- Rotor of a vane pump's second stage; its tail also drives a small oil pump.
- Datum: shaft axis and the front of the stator, lengths positive to the rear.
- Stator: bore 104 mm, centre 8 mm below the axis, from 0 to 26 mm. The rotor must all but touch the bore's top.
- Two opposed vanes, 30 mm high and 7.9 mm thick, pushed apart by one 4.6 mm spring across the axis.
- Driving shaft in front: an 18 mm bore from -0.5 to -12.5 mm, then a slot 6 x 17 mm down to -19.5 mm.
- Behind: 25 mm lip seal from 36.5 to 43.5 mm, 25 mm plain bearing from 44 to 56 mm, oil pump chamber from 56 to 62 mm, its bore 29.1 mm and centred 2 mm below the axis. The seal passes the tail's end on a thin sleeve.
- Two opposed blades in that chamber, 5.92 mm thick, sprung apart across the axis.
- 1,440 rpm. One bar on a vane gives 2.2 N m; allow 2.5 with friction. 2,400 a year.
- Oil at 12 to 80 °C.

Everything on this rotor turns about one axis, so I turn it from C45, mill the slots, harden the journal and grind the running surfaces.

The body is 87.92 mm, which leaves 0.04 mm under the top of the bore, and 25.94 mm long for 0.06 mm of end play. Two 8 mm vane slots run through from face to face, so a cutter can pass. They stop 13.5 mm from the axis, outside the 12.5 mm journal radius. A 5.5 mm cross hole takes the spring.

In front, a pilot of 17.99 mm centres the rotor in the driving shaft, and a tongue 5.8 mm thick takes the torque. At 2.5 N m its shear stress is about 26 MPa.

The tail is 24.96 mm throughout and serves seal, bearing and oil pump. A 6 mm slot across its end carries the blades. Reliefs 2 mm wide at the body's faces let the grinding wheel run out.

The model, in FreeCAD:

```python
"""Low vacuum rotor. Z = 0 is the body's front face, 0.03 mm behind the stator's front when the end play is shared equally."""

import FreeCAD as App
import Part
from FreeCAD import Vector

SIDES = (1, -1)

BORE_D, OFFSET, LOW_L, TOP_GAP, END_PLAY = 104, 8, 26, 0.04, 0.06
ROTOR_D = BORE_D - 2 * OFFSET - 2 * TOP_GAP
JOURNAL_D = 24.96
SLOT_W, SLOT_ROOT = 8, 13.5
END_L = 18
HOUSING_L = 18
PILOT_D = 18
PILOT_L = 12
TONGUE_D = 12.5
TONGUE_L = 7
SOCKET_W = 6
OIL_DEPTH = 6
TAIL_GAP = 0.1
BLADE_SLOT = 6


def half_section(profile):
    """The half section of a round piece, from its (radius, height) corners."""
    points = [Vector(r, 0, z) for r, z in profile]
    return Part.Face(Part.makePolygon(points + points[:1]))


def rotor_end(face, way, steps, edge=0.8):
    """From the rotor's rim down its face and out along the (diameter, length) steps, with a grinding relief and chamfers."""
    r = steps[0][0] / 2
    corners = [(ROTOR_D / 2, 0), (r - 0.5, 0), (r - 0.5, 2), (r, 2)]
    for (d, length), (next_d, _) in zip(steps, steps[1:]):
        corners += [(d / 2, length - 1.5), (next_d / 2, length)]  # leads in
    d, length = steps[-1]
    return [(x, face + way * z) for x, z in corners + [(d / 2, length - edge), (d / 2 - edge, length)]]


TAIL_L, TONGUE_T = END_L + HOUSING_L + END_PLAY / 2 - TAIL_GAP, SOCKET_W - 0.2
front = rotor_end(0, -1, [(PILOT_D - 0.01, PILOT_L), (TONGUE_D, PILOT_L + TONGUE_L)])
back = rotor_end(LOW_L - END_PLAY, 1, [(JOURNAL_D, TAIL_L)], 0.3)
BLADE_FLOOR = LOW_L + END_L + HOUSING_L - OIL_DEPTH - 0.1

origin, axis = Vector(0, 0, 0), Vector(0, 0, 1)
body = half_section([(0, 0), front[0], *back, (0, back[-1][1])]).revolve(origin, axis, 360)
nose = half_section([(0, front[-1][1]), *front[:0:-1], (0, 0)]).revolve(origin, axis, 360)
# the nose's seam goes to the side where the tongue's flat is cut
nose = nose.rotated(origin, axis, 90)
part = body.fuse(nose).removeSplitter()

# Vane slots
for s in SIDES:
    part = part.cut(Part.makeBox(40, SLOT_W, LOW_L, Vector(s * (SLOT_ROOT + 20) - 20, -SLOT_W / 2, 0)))

# Spring hole
part = part.cut(Part.makeCylinder(5.5 / 2, 2 * SLOT_ROOT, Vector(-SLOT_ROOT, 0, (LOW_L - END_PLAY) / 2), Vector(1, 0, 0)))

# Tongue
for s in SIDES:
    part = part.cut(Part.makeBox(30, 10, 10, Vector(-15, s * (TONGUE_T / 2 + 5) - 5, -PILOT_L - 10)))

# Blade slot
part = part.cut(Part.makeBox(30, BLADE_SLOT, 10, Vector(-15, -BLADE_SLOT / 2, BLADE_FLOOR)))

result = part.removeSplitter()
Part.show(result)
```
